Carries the spool of a hand reel and joins it to the crank. Positions are in mm from mid-frame, positive toward the crank.

- Two plastic bushes, bore 15.9 when fitted. Their inner faces are at −51 and +51, and they reach out to ±63.
- A freewheel, bore 17 and 12 wide, is pressed on an n6 seat from +19 to +31. It and the spool slide on from the negative end.
- Spool hub: bore 16.5, from −50.5 to +18.5, driven by a 5 mm spring pin at −43.
- Crank: 5 thick, from +92, with a 12.3 square hole. An M6 screw and washer clamp it.
- A hand may push 200 N on the grip, 90 from the axis, its middle at +129.5.
- The shaft must not wander endways by more than about 1.
- Hall air. 60 a year.

Parts slide on from one end, so the diameters step down from a single collar. It is 22 mm across, from +31 to +50.5. One face stops the freewheel, the other runs 0.5 mm off the crank-side bush. Then come 17.02 mm for the press fit (n6, so 17.012 to 17.023), 16 mm under the spool, and 15.75 mm journals with 0.15 mm of play in the bushes.

The grip's 200 N gives 200 × 90 = 18 N m of twist, and 200 × 72.5 = 14.5 N m of bending about the crank-side bush. On 15.75 mm that makes about 56 MPa. The crank's square sees more, about 95 MPa, since the twist alone gives 18,000 / (0.208 × 12³) = 50 MPa of shear, or 52 with the M6 hole through it. Stainless 303 carries this easily, turns well and needs no coating in the bushes.

The shaft is turned, then the square is milled: 12 mm across flats but only 4.5 mm long. The crank stands 0.5 mm proud of it, so the washer clamps the crank and not the shaft's end. The M6 thread there is 14 mm deep. A 5 mm cross hole at −43 holds the pin.

The part in CadQuery (millimetres):

```python
"""Shaft. The crank's end points to +z."""

import cadquery as cq

CHEEK_SPAN = 108
BUSH_FLANGE = (26, 3)
SHAFT_D, JOURNAL_D, SHAFT_TAIL, COLLAR_D = 16, 15.75, 64, 22  # the press closes a bush's bore, and leaves 0.15 of play
SQUARE = 12
SQUARE_LENGTH = 4.5
END_PLAY = 0.5
PIN_D = 5
PIN_AT = -43
FREEWHEEL_BORE = 17
FREEWHEEL = 12
FREEWHEEL_PRESS = 0.02
DRUM = 16
DRUM_AT = 26
DRUM_LIP = (34, 3)
CRANK_AT = 92
CRANK = 5
TAP_DEPTH, DRILL_DEPTH, TAP_DRILL = 14, 17, {4: 3.3, 5: 4.2, 6: 5, 16: 14}
HUB_END = CHEEK_SPAN / 2 - BUSH_FLANGE[1] - END_PLAY
SHAFT_END, SHAFT_BODY = CRANK_AT + SQUARE_LENGTH, HUB_END - 1
COLLAR_AT = DRUM_AT + DRUM / 2 - DRUM_LIP[1]  # the freewheel's inner ring lies between the shaft's collar and the spool's hub
FREEWHEEL_AT = COLLAR_AT - FREEWHEEL


def cylinder(d, start, end):
    return cq.Workplane("XY", origin=(0, 0, start)).circle(d / 2).extrude(end - start)


journal = cylinder(JOURNAL_D, -SHAFT_TAIL, SHAFT_END).faces("<Z or >Z").edges().chamfer(0.5)
body = cylinder(SHAFT_D, -SHAFT_BODY, FREEWHEEL_AT)
seat = cylinder(FREEWHEEL_BORE + FREEWHEEL_PRESS, FREEWHEEL_AT, COLLAR_AT).faces("<Z").edges().chamfer(0.4)  # leads the freewheel on
collar = cylinder(COLLAR_D, COLLAR_AT, HUB_END)

flats = (
    cq.Workplane("XY", origin=(0, 0, CRANK_AT))
    .rect(2 * SHAFT_D, 2 * SHAFT_D)
    .rect(SQUARE, SQUARE)
    .extrude(CRANK)
)
pin_hole = cq.Workplane("XZ", origin=(0, 0, PIN_AT)).circle(PIN_D / 2).extrude(SHAFT_D, both=True)

shaft = journal.union(body).union(seat).union(collar).cut(flats).cut(pin_hole)
shaft = (
    shaft.faces(">Z")
    .workplane(origin=(0, 0, SHAFT_END))
    .cboreHole(TAP_DRILL[6], 6, TAP_DEPTH, DRILL_DEPTH)  # M6
)

result = shaft
```
